A toy rover's open sample bay needs a separate dark floor on which loose plastic crystals lie without sliding about. It sits on the tub's flat floor, 1.9 mm thick, in a room 41.3 by 61 mm at its foot; one of the 61 mm walls carries a small rib that stands 0.7 mm into the room. From the room's centre, two 3.0 mm through holes lie 18 mm to each side along the 61 mm direction, with at least 5 mm free below them. A child may press on it with 5 N; it is fitted once, by hand from above, and 60,000 are needed a year.

The tub's floor carries the 5 N, so this piece only has to lie flat and stay put. I make it a plate of soft TPE, about 60 Shore A, 39 by 58.4 mm and 1.2 mm thick. That leaves at least 1.15 mm to the walls and still clears the rib.

Two pegs hold it without screws or glue. Each has a 2.8 mm core that slips into its hole, a short ring slightly over 3.0 mm at the root, and four slim ribs that are squeezed as it is pressed home. The pegs are 2.5 mm long and pass right through the tub's floor.

The top has 94 round studs, 2.8 mm across and only 0.3 mm high, in staggered rows. They are low enough for a crystal to lie level, but they don't stop it sliding: its flat underside rests on their tops, and only friction holds it. Between hard plastics the coefficient is about 0.3, so on an ABS floor a crystal would slide once the rover tilts by some 17°. That is why I choose the TPE, whose coefficient of about 0.8 holds a crystal to nearly 40°. In so soft a material the pegs' ribs are squeezed instead of crushed, which is enough for a plate of 3 g. Everything draws straight up or down, so a plain two-plate injection mould does it.

The part in CadQuery (millimetres):

```python
"""Bay floor. The studded floor of the sample bay, in soft TPE (about 60 Shore A) so that crystals don't slide."""

import cadquery as cq

WALL = 1.9
RING = 1.014  # the ring at a peg's root is so many times as wide as its socket
SLIP = 0.2  # close fit, on diameter
RIB_R, RIB_PROUD = 0.25, 0.1  # soft ribs, squeezed as the pegs are pressed in once: 0.2 tight, twice the scatter
SIDES = (1, -1)
MAT_HALF = (19.5, 29.2)
MAT_THICK = 1.2
STUD_PITCH = 6
STUD_HIGH = 0.3
MAT_PEG_Y, MAT_PEG_D = 18, 3


def spin(profile):
    """A revolve of corners (radius, level) about the Z axis."""
    return cq.Workplane("XZ").polyline(profile).close().revolve(360, (0, 0), (0, 1))


def ribs(d, root, tip):
    """Slim ribs along a pin, which stand proud of its socket's diameter d."""
    back = tip + 0.3
    rib = spin([(0, root), (RIB_R, root), (RIB_R, back), (0.08, tip), (0, tip)])
    r = d / 2 + RIB_PROUD - RIB_R
    return [rib.translate((u, v, 0)) for u, v in ((r, 0), (0, r), (-r, 0), (0, -r))]


def peg(d, root, mouth, tip, lead=0.3):
    """A peg for a socket of diameter d. Its core slips in, its ribs grip, and a short ring is tight in the socket's mouth."""
    full, slim = d * RING / 2, (d - SLIP) / 2
    ring = mouth - min(0.7, (mouth - tip) / 3)
    body = spin([(0, root), (full, root), (full, ring), (slim, ring - 0.25), (slim, tip + lead), (slim - lead, tip), (0, tip)])
    for rib in ribs(d, root, tip + lead):
        body = body.union(rib)
    return body


x, y = MAT_HALF
studs = [(i * STUD_PITCH / 2, j * STUD_PITCH / 2) for i in range(-5, 6) for j in range(-8, 9) if (i + j) % 2]
floor = (
    cq.Workplane("XY")
    .rect(2 * x, 2 * y)
    .extrude(MAT_THICK)
    .edges("|Z")
    .fillet(1)
    .faces(">Z")
    .workplane(origin=(0, 0, MAT_THICK))
    .pushPoints(studs)
    .circle(1.4)
    .extrude(STUD_HIGH)
)
mat_peg = peg(MAT_PEG_D, 0.5, 0, -WALL - 0.6)
for side in SIDES:
    floor = floor.union(mat_peg.translate((0, side * MAT_PEG_Y, 0)))

result = floor
```
